A wing rib for a drone, standing 368 mm from the centre line, 40 a year. Datum: tilt axis and chord plane. The wing's outside here begins 181 mm ahead of the axis. It is highest 73 mm behind it, 42 mm above and 29 mm below the plane, and closes at 5° on each face to 11 and 5 mm at 462 mm. Skins are 0.6 mm thick.

A cargo bay takes all the room from the nose back to a web 43 to 44.5 mm behind the axis; only the upper skin there needs support. Spars of 11.8 and 21.8 mm pass 54 and 315 mm behind the axis, 4 mm above the plane. Battens, 10 × 3 mm, lie under both skins at the highest and lowest points, swept 19°. A hinge spar begins at 454.5 mm. The next ribs are 66 mm away. At 4 g the skin carries about 0.5 kPa.

The rib's front half has to vanish for the cargo, so I leave only an arch under the upper skin. It is 5.9 mm deep and 1.5 mm thick. Over 224 mm it takes 0.5 kPa × 66 mm × 224 mm = 7.4 N. Even as a straight beam that gives 207 N mm on 8.7 mm³, or 24 MPa, which birch plywood bears.

Behind the web the rib is whole, with five windows to save mass and pass the leads. They leave rims of about 5 mm under the skins, 5.5 mm posts between them, and 6 mm of wood round the main spar.

It is laser-cut from flat sheet, so 40 a year cost no tooling and every hole is placed in one cut. The spar holes are 0.1 mm over the tubes, for adhesive. The batten notches are 11.3 mm wide, since a 10 mm strip crosses the rib at 19°.

The model, in CadQuery:

```python
"""Inner bay rib. The part has X aft from the tilt axis, Y up from the chord plane and Z through its thickness; in the wing's sections x is out from the centre line, y aft and z up."""

import math
import cadquery as cq

GLUE = 0.1  # bond line under formed skins
JOINER_FIT = 0.2
THIN_PLY = 1.5
ROOT_X = 302
RAIL_Z = 4
REAR_Y = 315
SWEEP, ROOT_LE = 27.6, -216
SEAM_X = 905
HINGE_Y, HINGE_GAP = 462, 3
SKIN_END = HINGE_Y - HINGE_GAP / 2
SKIN = 0.6
CLOSING = 5  # toward the hinge both faces are plane, and close at this angle
FOIL = {1: dict(root=44, seam=25, hinge=11, nose=60), -1: dict(root=30, seam=18, hinge=5, nose=66)}  # heights of the crest, and at the hinge; the turn at which the round nose ends
CREST_Y = dict(root=50, seam=255)
NOSE_R = 10 + SKIN  # as tight as the skin is rolled
BATTEN = (10, 3)  # along each crest
RIB_X = 368  # inboard face
BAY_BACK = 43
ARCH = 6
SPAR_D = 22
FRONT_SPAR_D = 12
HINGE_SPAR_W = 6
LEG_Y = 54


def sin(a):
    return math.sin(math.radians(a))


def cos(a):
    return math.cos(math.radians(a))


def tan(a):
    return math.tan(math.radians(a))


def between(a, b, share):
    return tuple(p + (q - p) * share for p, q in zip(a, b))


def leading_edge(x):
    return ROOT_LE + (x - ROOT_X) * tan(SWEEP)


def flat_height(y, side):
    return FOIL[side]["hinge"] + (HINGE_Y - y) * tan(CLOSING)


def foil(where, side, turn):
    """The point of the root's or the seam's section where the surface has turned so far from the leading edge: a round nose, a parabola to the crest, and one behind it."""
    crest, high, nose = CREST_Y[where], FOIL[side][where], FOIL[side]["nose"]
    if turn > 90:
        drop, share = flat_height(crest, side) - high, tan(turn - 90) / tan(CLOSING)
        return crest + 2 * drop * share / tan(CLOSING), high - drop * share ** 2
    swept = NOSE_R / cos(SWEEP)
    centre, reach = leading_edge(ROOT_X if where == "root" else SEAM_X) + swept, math.hypot(swept * cos(turn), NOSE_R * sin(turn))
    run, rise, slope = crest - centre, high - NOSE_R, tan(90 - max(turn, nose))
    knee = rise * tan(nose)
    t = (rise - slope * knee) / (rise + slope * (run - 2 * knee))
    return centre - swept ** 2 * cos(turn) / reach + 2 * t * (1 - t) * knee + t * t * run, NOSE_R ** 2 * sin(turn) / reach + rise * t * (2 - t)


FRONT_TURNS = {side: [90 - math.degrees(math.atan((8 - k) / (8 + 4 * k) / tan(half["nose"]))) for k in range(9)] for side, half in FOIL.items()}
BOW_TURNS = [90 + CLOSING * k / 3 for k in range(4)]


def wing_point(x, side, turn, depth=0, thick=0):
    """y and z at a depth under the surface, and further in for a square-cut rib that is so thick. Straight lines join equal turns, so flat sheet wraps the wing."""
    root, seam = foil("root", side, turn), foil("seam", side, turn)
    y, z = between(root, seam, (x - ROOT_X) / (SEAM_X - ROOT_X))
    taper = abs((seam[1] - root[1]) * sin(turn) - (seam[0] - root[0]) * cos(turn)) / (SEAM_X - ROOT_X)
    step = depth * math.hypot(1, taper) + taper * thick / 2
    return y + step * cos(turn), side * (z - step * sin(turn))


def curve(sketch, points):
    return sketch.spline(points, parameters=list(range(len(points))))


def wing_outline(x, depth, thick=0):
    """The closed section, from the lower crest round the nose to the hinge and back."""
    nose = [(FOIL[1]["nose"] * k - FOIL[-1]["nose"] * (8 - k)) / 8 for k in range(9)]
    outline = cq.Workplane("XY")
    for turns in ([-turn for turn in FRONT_TURNS[-1][::-1]], nose, FRONT_TURNS[1], BOW_TURNS):
        outline = curve(outline, [wing_point(x, 1 if turn > 0 else -1, abs(turn), depth, thick) for turn in turns])
    for side in SIDES:
        outline = outline.lineTo(SKIN_END, side * (flat_height(SKIN_END, side) - depth / cos(CLOSING)))
    bow = [wing_point(x, -1, turn, depth, thick) for turn in BOW_TURNS[::-1]]
    return curve(outline.lineTo(*bow[0]), bow).close()


def foil_points(x, side):
    return [(y, side * z) for y, z in (wing_point(x, side, k / 10) for k in range(10 * (90 + CLOSING) + 1))] + [(HINGE_Y, FOIL[side]["hinge"])]


def wing_height(x, y, side):
    points = foil_points(x, side)
    k = min(max(sum(p[0] <= y for p in points), 1), len(points) - 1)
    a, b = points[k - 1], points[k]
    return between(a, b, (y - a[0]) / (b[0] - a[0]))[1]


SIDES = (1, -1)
RIB_RIM = 5.5


def rib_windows(x, first, last, *posts):
    """From y to y, between posts that are given by their y and half width; each leaves a rim."""
    ends = [first, *[y + s * half for y, half in sorted(posts) for s in (-1, 1)], last]
    gaps = [(a, b + RIB_RIM, math.ceil((b - a) / 85)) for a, b in zip(ends[::2], ends[1::2]) if b - a > 20]
    spans = [(a + (b - a) * k / n, a + (b - a) * (k + 1) / n - RIB_RIM) for a, b, n in gaps for k in range(n)]
    return [[(y, side * (wing_height(x, y, side) - RIB_RIM)) for y, side in ((a, -1), (b, -1), (b, 1), (a, 1))] for a, b in spans]


CREST_SWEEP = math.degrees(math.atan2(CREST_Y["seam"] - CREST_Y["root"], SEAM_X - ROOT_X))

thick = THIN_PLY
x, end = RIB_X + thick / 2, SKIN_END - HINGE_SPAR_W
crests = [wing_point(x, side, 90, SKIN + GLUE, thick) for side in SIDES]
spars = [(REAR_Y, SPAR_D), (LEG_Y, FRONT_SPAR_D)]
posts = [(crests[0][0], 8), *[(y, d / 2 + 6) for y, d in spars]]

part = (
    wing_outline(x, SKIN + GLUE, thick).extrude(thick)
    .moveTo(end + 100, 0).rect(200, 200).cutBlind(thick)
)
for corners in rib_windows(x, BAY_BACK, 435, *posts):
    part = part.cut(cq.Workplane("XY").polyline(corners).close().extrude(thick).edges("|Z").fillet(3))
for y, d in spars:
    part = part.cut(cq.Workplane("XY").moveTo(y, RAIL_Z).circle((d - JOINER_FIT + GLUE) / 2).extrude(thick))
part = part.cut(
    cq.Workplane("XY").pushPoints(crests)
    .rect(BATTEN[0] / cos(CREST_SWEEP) + thick * tan(CREST_SWEEP) + 0.2, 2 * (BATTEN[1] + GLUE))
    .extrude(thick)
)

# over the bay only an arch is left
arch, back = [wing_point(x, 1, turn, SKIN + ARCH) for turn in FRONT_TURNS[1]], BAY_BACK + THIN_PLY
under = (
    curve(cq.Workplane("XY"), arch)
    .lineTo(arch[-1][0], -50).lineTo(ROOT_LE, -50).lineTo(ROOT_LE, arch[0][1]).close()
    .extrude(thick)
)
part = part.cut(under.intersect(cq.Workplane("XY").moveTo(back - 200, 0).rect(400, 200).extrude(thick)))

result = part
```
